Design the forearm cuff of an elbow exoskeleton. It passes its force to a load cell and houses the cell's electronics.

Datum: X = 0 at the cuff's middle, toward the wrist; Y up; Z outward. The forearm's middle is at Z = -54. Forearms are 180 to 270 mm round and taper; a 30 mm strap closes the cuff.

- Load cell: 10 mm wide about Y = 0, Z = -0.5 to -12.5, free end at X = 13.5, M4 threads from above at X = -2.5 and 6. A rubber pad under the screws, 19.5 × 11 mm, pulls with at least 660 N.
- Forearm link: ends at X = -21.5. Two horns reach on to X = -16.5, between radii 44 and 53 about the forearm's middle, 6.5 to 14 mm either side of Y = 0.
- Amplifier board, 25 × 20 mm; its 2.2 mm lead leaves at Y = -17.5.
- Cover, 3 mm thick, on the box at Z = 1; four M2.5 screws at X = ±16.5, Y = ±31.5.

Up to 67 N only the cell may carry; the horns help at 440 N, once. Ten a year.

Up to 67 N the cuff must touch nothing but the cell. The cell's end is drawn onto a raised seat 11 mm wide. With 660 N of pull, rocking starts at 660 × 5.5 / 53 = 68 N, a thin margin to be tested. Beyond that the cuff tips until the horns bear in their pockets, which leave 0.9 mm. The pockets sit in a closed bulkhead 9.5 mm thick.

A 41 × 69 mm box holds cell and amplifier, and the lead leaves through a tunnel in the bulkhead. Below it, the saddle has a 5.5 mm wall and leans 7 degrees on each side to follow the forearm's taper. Shoulders run from the box into deep legs that carry the strap bars.

One print in sintered PA12 joins all this without a mould. It stands on its wrist end, so the saddle bends along its layers. With 440 N on one bar, the slot's corners are estimated at 45 MPa and locally more, so they may yield a little and need a test.

The model, in build123d:

```python
"""Cuff."""

from math import asin, atan2, cos, degrees, hypot, radians, sin, sqrt
from build123d import *

CLEAR = {2.5: 2.9, 3: 3.4, 4: 4.5}
COUNTERBORE = {2: 4.2, 3: 6.2, 4: 7.6}
INSERT_HOLE = {2: 4, 2.5: 6, 3: 6}
INSERT_WALL = 0.5
GH3 = (7, 4.25, 4.05)
GH_GRIP = 2.5
SLOT_PLAY = 1.5
FORE_END = 115
HORN_LENGTH = 5
HORN_OUTSIDE = 14
HORN_RADII = (44, 53)
HORN_ROOT = 0.8
HORN_GAP, HORN_ROOM, BULKHEAD_TO, BULKHEAD_WIDTH, BULKHEAD_TOP = 0.9, 1, -11, 42, 3
SENSOR_LEAD_Y = -17.5
SENSOR_LEAD_Z = -15.6
CAP_BEND = 7
TUNNEL_WIDTH = 3
CELL_FROM, CELL_LENGTH, CELL_WIDTH, CELL_DEPTH, CELL_FACE = 95, 55, 10, 12, -0.5
CELL_HOLES, CELL_PITCH = 40, 8.5  # two holes at each end
GAUGE_THICK = 0.5
CELL_X, CELL_Z = CELL_FROM + CELL_LENGTH / 2, CELL_FACE - CELL_DEPTH / 2
CELL_SCREWS = (CELL_HOLES / 2, CELL_HOLES / 2 - CELL_PITCH)
CUFF_X, BOX_LENGTH, BOX_WIDTH, BOX_TOP = 136.5, 41, 69, 1
BOX_WALL, BOX_FLOOR, BOX_BACK, BOX_POST_D, CELL_ROOM = 2.5, -15, -30, 6.4, 1
JAW_THICK, JAW_HOLE, SEAT_FROM, SEAT_TO, SEAT_WIDTH, SEAT_HEIGHT, BED_FROM = 4.5, 6, -7, 13.5, 11, 1.5, -11
GUARD_LENGTH, GUARD_WIDTH, GUARD_FACE, GUARD_BACK = 4.5, 13.5, -10.5, -20.5
SADDLE_R, SADDLE_WALL, SADDLE_CENTRE, SADDLE_RISE, TAPER = 40.5, 5.5, -54, 5.8, 7
SADDLE_TOP, SADDLE_BOTTOM = (52, 57, 80), (60, 65, 84)  # slot from, slot to, edge
SHOULDER_FROM, SHOULDER_HIGH, SHOULDER_ROUND, LEG_PROUD, LEG_CORNER = 24, 29, 10, 1, 1.4  # the shoulders and legs that carry the strap bars
CUFF_STRAP_WIDTH = 30
CUFF_STRAP_SHIFT = -4
COVER_SCREWS_X = 33
COVER_SCREWS_Y = 63
AMP_LENGTH = 25
AMP_X = 4.5
AMP_Y = -21.5
AMP_SEAT = -13.5
AMP_BOSS_D = 6
BOARD_THICK = 1.6
AMP_SCREWS = ((-8.5, -6.5), (9, 6.5))
AMP_MOUTH = (1 - AMP_LENGTH / 2, SENSOR_LEAD_Y - AMP_Y)
AMP_TOP = AMP_SEAT + BOARD_THICK
AMP_PLUG_Z = AMP_TOP + GH3[1] / 2
JAW_SCREWS_X = [CELL_X + x - CUFF_X for x in CELL_SCREWS]
PAD_X, JAW_BACK = sum(JAW_SCREWS_X) / 2, CELL_WIDTH / 2 + SEAT_HEIGHT + JAW_THICK
SIGNAL_PLUG_X = AMP_X + AMP_MOUTH[0] - GH_GRIP
UP = (Align.CENTER, Align.CENTER, Align.MIN)


def rounds(places, d, z0, z1, mode=Mode.ADD):
    """Round bosses or holes along Z."""
    with Locations([(x, y, min(z0, z1)) for x, y in places]):
        Cylinder(d / 2, abs(z1 - z0), align=UP, mode=mode)


def holes(places, d, z0, z1):
    rounds(places, d, z0, z1, Mode.SUBTRACT)


def block(x0, x1, y0, y1, z0, z1, mode=Mode.ADD):
    with Locations(((x0 + x1) / 2, (y0 + y1) / 2, (z0 + z1) / 2)):
        return Box(abs(x1 - x0), abs(y1 - y0), abs(z1 - z0), mode=mode)


def insert_holes(places, size, face, way):
    """For heat-set inserts, with room under them for the melt and the screw's tip."""
    holes(places, size + 2 * INSERT_WALL, face, face + way * INSERT_HOLE[size])


COVER_HOLES = [(i * COVER_SCREWS_X / 2, j * COVER_SCREWS_Y / 2) for i in (-1, 1) for j in (-1, 1)]
AMP_HOLES = [(x + AMP_X, y + AMP_Y) for x, y in AMP_SCREWS]


def round_arm(r, angle, centre=(0, 0)):
    """A point of a section through the arm; angle 0 is the arm's outer side."""
    return centre[0] + r * sin(radians(angle)), centre[1] + r * cos(radians(angle))


def end_angle(outside):
    """The angle that the rounded edge of the saddle's wall takes up."""
    return degrees(SADDLE_WALL / 2 / (outside - SADDLE_WALL / 2))


def horn_section(gap=0, room=0):
    """In Y and Z: the strip of a ring round the arm that both horns lie in."""
    with BuildSketch() as section:
        with Locations((0, SADDLE_CENTRE)):
            Circle(HORN_RADII[1] + gap)
            Circle(HORN_RADII[0] - gap, mode=Mode.SUBTRACT)
            Rectangle(2 * (HORN_OUTSIDE + room), 2 * HORN_RADII[1], align=(Align.CENTER, Align.MIN), mode=Mode.INTERSECT)
    return section.sketch


def across_forearm(along=0):
    """A section through the upper half of the cuff, which leans toward the wrist."""
    way = Vector(cos(radians(TAPER)), -sin(radians(TAPER)), 0)
    return Plane(Vector(0, SADDLE_RISE, SADDLE_CENTRE) + way * along, x_dir=(-way.Y, way.X, 0), z_dir=way)


def upper_half(section, along, width):
    """The upper half of a tapered cuff piece, from its section."""
    with BuildPart() as half:
        extrude(across_forearm(along) * section, width / 2, both=True)
        split(bisect_by=Plane.XZ, keep=Keep.BOTTOM)
    return half.part


def strap_way(slot_from, slot_to, edge):
    """What the strap takes from the saddle: a slot with rounded edges and corners, and the room round its bar, between two deep legs."""
    rim, r = end_angle(SADDLE_R), SADDLE_WALL / 2 + 0.1
    middle, near, first, last = SADDLE_R - r, slot_from - rim, slot_to + rim, edge - rim
    (x, y), far = round_arm(middle, near), 2 * SADDLE_R
    with BuildPart() as way:
        with BuildSketch():
            Polygon((x + r, far), (x + r, y), (x, y), (0, 0), (far, -SADDLE_R), (far, far), align=None)
            with Locations((x, y)):
                Circle(r, mode=Mode.SUBTRACT)
            SlotArc(ThreePointArc([round_arm(middle, a) for a in (first, (first + last) / 2, last)], mode=Mode.PRIVATE), 2 * r, mode=Mode.SUBTRACT)
        extrude(amount=(CUFF_STRAP_WIDTH + SLOT_PLAY) / 2, both=True)
        ends = way.edges().group_by(Axis.Z)
        fillet([e for e in ends[0] + ends[-1] if e.geom_type == GeomType.CIRCLE or abs(e.center().X - x - r) < 0.01], LEG_CORNER)
    return way.part


def saddle_half(slot_from, slot_to, edge):
    """Flat under the box, then round the arm; a shoulder runs from the box's side to the strap bar."""
    inner, r, tip = SADDLE_R - SADDLE_WALL, (SADDLE_WALL + LEG_PROUD) / 2, edge - end_angle(SADDLE_R)
    (x, y), back = round_arm(inner + r, tip), -3 * SADDLE_RISE
    with BuildPart() as half:
        with BuildSketch(mode=Mode.PRIVATE) as section:
            with BuildLine():
                Polyline((0, inner), (back, inner), (back, SADDLE_R), (SHOULDER_FROM, SADDLE_R), (x + r, SHOULDER_HIGH), (x + r, y))
                ThreePointArc((x + r, y), (x, y - r), round_arm(inner, tip))
                CenterArc((0, 0), inner, 90, -tip)
            make_face()
            fillet(section.vertices().group_by(Axis.X)[-1].sort_by(Axis.Y)[-1], SHOULDER_ROUND)
        add(upper_half(section.sketch, 0, 2 * BOX_LENGTH))
        Box(BOX_LENGTH, 8 * SADDLE_R, 8 * SADDLE_R, mode=Mode.INTERSECT)
        add(across_forearm(CUFF_STRAP_SHIFT) * strap_way(slot_from, slot_to, edge), mode=Mode.SUBTRACT)
    return half.part


def box_room(margin=0):
    """The inside of the cuff's box, between its four posts and behind the bulkhead."""
    with BuildSketch() as room:
        Rectangle(BOX_LENGTH - 2 * (BOX_WALL + margin), BOX_WIDTH - 2 * (BOX_WALL + margin))
        with Locations(COVER_HOLES):
            Circle(BOX_POST_D / 2 + margin, mode=Mode.SUBTRACT)
        with Locations((BULKHEAD_TO + margin, 0)):
            Rectangle(BOX_LENGTH, BULKHEAD_WIDTH + 2 * margin, align=(Align.MAX, Align.CENTER), mode=Mode.SUBTRACT)
    return room.sketch


def tunnel_path():
    """In X and Z: from the amplifier's plug down through the bulkhead, toward the forearm link."""
    x0, x1 = SIGNAL_PLUG_X, -BOX_LENGTH / 2 - 1
    return [(x0 + 1, AMP_PLUG_Z, 0), (x0, AMP_PLUG_Z - CAP_BEND, CAP_BEND), (x1, SENSOR_LEAD_Z + CAP_BEND, -CAP_BEND), (x1 - 1, SENSOR_LEAD_Z, 0)]


def runs(wheels):
    """Heading and length of each straight run of a band round wheels (x, y, radius); it turns left on a positive radius."""
    out = []
    for (x0, y0, r0), (x1, y1, r1) in zip(wheels, wheels[1:]):
        far = hypot(x1 - x0, y1 - y0)
        out.append((degrees(atan2(y1 - y0, x1 - x0) + asin((r0 - r1) / far)), sqrt(far ** 2 - (r0 - r1) ** 2)))
    return out


def turns(wheels):
    """The angle through which the band turns on each wheel between its ends."""
    ways = [heading for heading, _ in runs(wheels)]
    return [(b - a) % 360 if r > 0 else -((a - b) % 360) for a, b, (_, _, r) in zip(ways, ways[1:], wheels[1:])]


def beside(wheel, heading, aside=0):
    """Where a run leaves its wheel, so far to the right of the band's middle."""
    x, y, r = wheel
    return x + (r + aside) * sin(radians(heading)), y - (r + aside) * cos(radians(heading))


def band(wheels, thick):
    ways = [heading for heading, _ in runs(wheels)]
    with BuildSketch() as section:
        with BuildLine():
            for aside in (-thick / 2, thick / 2):
                for start, end, way in zip(wheels, wheels[1:], ways):
                    Line(beside(start, way, aside), beside(end, way, aside))
                for wheel, way, turn in zip(wheels[1:], ways, turns(wheels)):
                    ThreePointArc([beside(wheel, way + turn * k / 2, aside) for k in range(3)])
            for wheel, way in ((wheels[0], ways[0]), (wheels[-1], ways[-1])):
                Line(beside(wheel, way, -thick / 2), beside(wheel, way, thick / 2))
        make_face()
    return section.sketch


end, side, cell = BOX_LENGTH / 2, BOX_WIDTH / 2, CELL_WIDTH / 2
with BuildPart() as cuff:
    block(-end, end, -side, side, BOX_BACK, BOX_TOP)
    block(-end - GUARD_LENGTH, -end, -side, GUARD_WIDTH - side, GUARD_BACK, GUARD_FACE)
    with BuildSketch(mode=Mode.PRIVATE) as arm:
        Circle(SADDLE_R - SADDLE_WALL / 2)
        Rectangle(3 * SADDLE_RISE, 2 * SADDLE_R - SADDLE_WALL, align=(Align.MAX, Align.CENTER))
    hollow = upper_half(arm.sketch, 0, 2 * BOX_LENGTH)
    add([hollow, hollow.mirror(Plane.XZ)], mode=Mode.SUBTRACT)
    add([saddle_half(*SADDLE_TOP), saddle_half(*SADDLE_BOTTOM).mirror(Plane.XZ)])
    extrude(Plane.XY.offset(BOX_FLOOR) * box_room(), BOX_TOP - BOX_FLOOR, dir=(0, 0, 1), mode=Mode.SUBTRACT)
    # The bulkhead is a closed frame round the load cell, with the pockets for the horns; it rises into the cover
    block(-end, BULKHEAD_TO, -BULKHEAD_WIDTH / 2, BULKHEAD_WIDTH / 2, BOX_TOP, BULKHEAD_TOP)
    with BuildSketch(Plane.YZ.offset(-end)):
        with Locations((0, CELL_Z)):
            RectangleRounded(CELL_WIDTH + 2 * (GAUGE_THICK + CELL_ROOM), CELL_DEPTH + 2 * CELL_ROOM, CELL_ROOM)
    extrude(amount=end + BULKHEAD_TO, mode=Mode.SUBTRACT)
    with BuildSketch(Plane.YZ.offset(-end)) as pockets:
        add(horn_section(HORN_GAP, HORN_ROOM))
        fillet(pockets.vertices(), 2 * HORN_ROOT)
    extrude(amount=FORE_END + HORN_LENGTH + HORN_ROOM - CUFF_X + end, mode=Mode.SUBTRACT)
    # The cell's free end is drawn onto a raised seat of the jaw, on which it can rock; elsewhere it touches nothing
    block(BULKHEAD_TO, end, BED_FROM, JAW_BACK, BOX_FLOOR, CELL_FACE - CELL_DEPTH - CELL_ROOM)
    block(BULKHEAD_TO, end, cell + SEAT_HEIGHT, JAW_BACK, BOX_FLOOR, BOX_TOP)
    with BuildSketch(Plane.XZ.offset(-cell - SEAT_HEIGHT)):
        with Locations(((SEAT_FROM + SEAT_TO) / 2, CELL_Z)):
            Rectangle(SEAT_TO - SEAT_FROM + 2 * SEAT_HEIGHT, SEAT_WIDTH + 2 * SEAT_HEIGHT)
    extrude(amount=SEAT_HEIGHT, taper=45)
    with Locations([Location((x, cell, CELL_Z), (-90, 0, 0)) for x in JAW_SCREWS_X]):
        Cone(CLEAR[4] / 2, JAW_HOLE / 2, JAW_BACK - cell, align=UP, mode=Mode.SUBTRACT)
    with BuildSketch(Plane.XZ.offset(-side)):
        with Locations((PAD_X, CELL_Z)):
            SlotCenterToCenter(CELL_PITCH, COUNTERBORE[4])
    extrude(amount=BOX_WALL, mode=Mode.SUBTRACT)
    # The sensor's lead is threaded out through the bulkhead before its far end gets its contacts
    extrude(Plane.XZ.offset(-SENSOR_LEAD_Y) * band(tunnel_path(), TUNNEL_WIDTH), TUNNEL_WIDTH / 2, both=True, mode=Mode.SUBTRACT)
    rounds(AMP_HOLES, AMP_BOSS_D, BOX_FLOOR, AMP_SEAT)
    insert_holes(AMP_HOLES, 2, AMP_SEAT, -1)
    insert_holes(COVER_HOLES, 2.5, BOX_TOP, -1)

result = cuff.part
```
